A mill's motor stands upright on a sheet base, and this fan must cool it. It should move about 20 l/s, to carry off 270 W, at 2,840 rpm. Heights are from the sheet's upper face. Air comes up through a Ø86 hole in the sheet, on the shaft's axis, and must leave outward, then rise past the motor. The shaft is Ø18 with a flat 7.5 from its axis. It has a Ø19.8 shoulder at 30 and a circlip groove whose upper edge is at 1.9. Four legs stand round the fan, no nearer than 65.5 from the axis. Above it, a Ø57 bearing boss comes down to 34.8. The fan goes on from below. It must not rattle loose at starts, and the air may be dusty and at 35 °C. Volume: 1,500 a year.

Air that enters at the middle and leaves at the rim calls for a radial fan. It is moulded in glass-filled polyamide, which stays stiff in warm air.

A disc 2.5 thick sits on top, and nine straight blades hang 25.5 from it. The base sheet, 2 mm below, acts as the lower shroud. A moulded shroud would trap the blades in the tool; without one, a plain two-part mould releases them. With 1° of draft the blades thin from 2.2 to about 1.3. They start at radius 26, well inside the air hole's 43. The disc is Ø126, which leaves 2.5 to the legs and gives a rim speed of 297 × 0.063 = 19 m/s.

The hub is 28 high and is pressed up to the shoulder, with the circlip behind it. Its bore has no draft and is 0.08 tight on both round and flat, so it cannot work loose at starts. Small round reliefs clear the edges of the shaft's flat.

CAD program (FreeCAD, mm):

```python
"""Fan. The blades hang from a disc, and throw the air outward.

z = 0 is the lower end of hub and blades, 2 above the base sheet's upper face.
"""

import math

import FreeCAD as App
import Part
from FreeCAD import Vector

FAN_D = 126
FAN_H = 28
FAN_T = 2.5
FAN_BLEND = 1.2
FAN_HUB_D, FAN_SEAT_D, FAN_FLAT, FAN_RELIEF_R, FAN_PRESS = 24, 18, 7.5, 1, 0.08  # its bore has no draft, and is tight on round and flat
BLADES, BLADE_AT, BLADE_L, BLADE_T, BLADE_DRAFT = 9, 26, 35.5, 2.2, 1


def blade_outline(z, inset=0):
    """A blade's slot at a height, drawn in by its draft."""
    end = BLADE_T / 2 - inset
    near, far = BLADE_AT + BLADE_T / 2, BLADE_AT + BLADE_L - BLADE_T / 2
    a, b = Vector(near, -end, z), Vector(far, -end, z)
    c, d = Vector(far, end, z), Vector(near, end, z)
    return Part.Wire([
        Part.LineSegment(a, b).toShape(),
        Part.Arc(b, Vector(far + end, 0, z), c).toShape(),
        Part.LineSegment(c, d).toShape(),
        Part.Arc(d, Vector(near - end, 0, z), a).toShape(),
    ])


def fan_bore():
    radius, flat = (FAN_SEAT_D - FAN_PRESS) / 2, FAN_FLAT - FAN_PRESS / 2
    bore = Part.makeCylinder(radius, FAN_H)
    bore = bore.cut(Part.makeBox(FAN_SEAT_D, FAN_SEAT_D, FAN_H, Vector(flat, -FAN_SEAT_D / 2, 0)))
    corner = math.sqrt(radius**2 - flat**2)
    reliefs = [  # round reliefs clear the edges of the shaft's flat
        Part.makeCylinder(FAN_RELIEF_R, FAN_H, Vector(flat, y, 0) * 0.95)
        for y in (-corner, corner)
    ]
    return bore.fuse(reliefs).removeSplitter()


bored = True

r, hub, under = FAN_D / 2, FAN_HUB_D / 2, FAN_H - FAN_T

boss = Part.makeCone(hub, hub + 0.3, under)
disc = Part.makeCone(r, r - 0.1, FAN_T, Vector(0, 0, under))

inset = under * math.tan(math.radians(BLADE_DRAFT))
blade = Part.makeLoft([blade_outline(0, inset), blade_outline(under)], True, True)
blades = [blade.rotated(Vector(0, 0, 0), Vector(0, 0, 1), i * 360 / BLADES) for i in range(BLADES)]

fan = disc.fuse([boss] + blades).removeSplitter()

# The edges round the hub and the blades where they meet the disc, without its rim
roots = [e for e in fan.Edges if abs(e.CenterOfMass.z - under) < 1e-3 and e.Length < FAN_D]
fan = fan.makeFillet(FAN_BLEND, roots)

if bored:
    fan = fan.cut(fan_bore()).removeSplitter()

result = fan
Part.show(result)
```
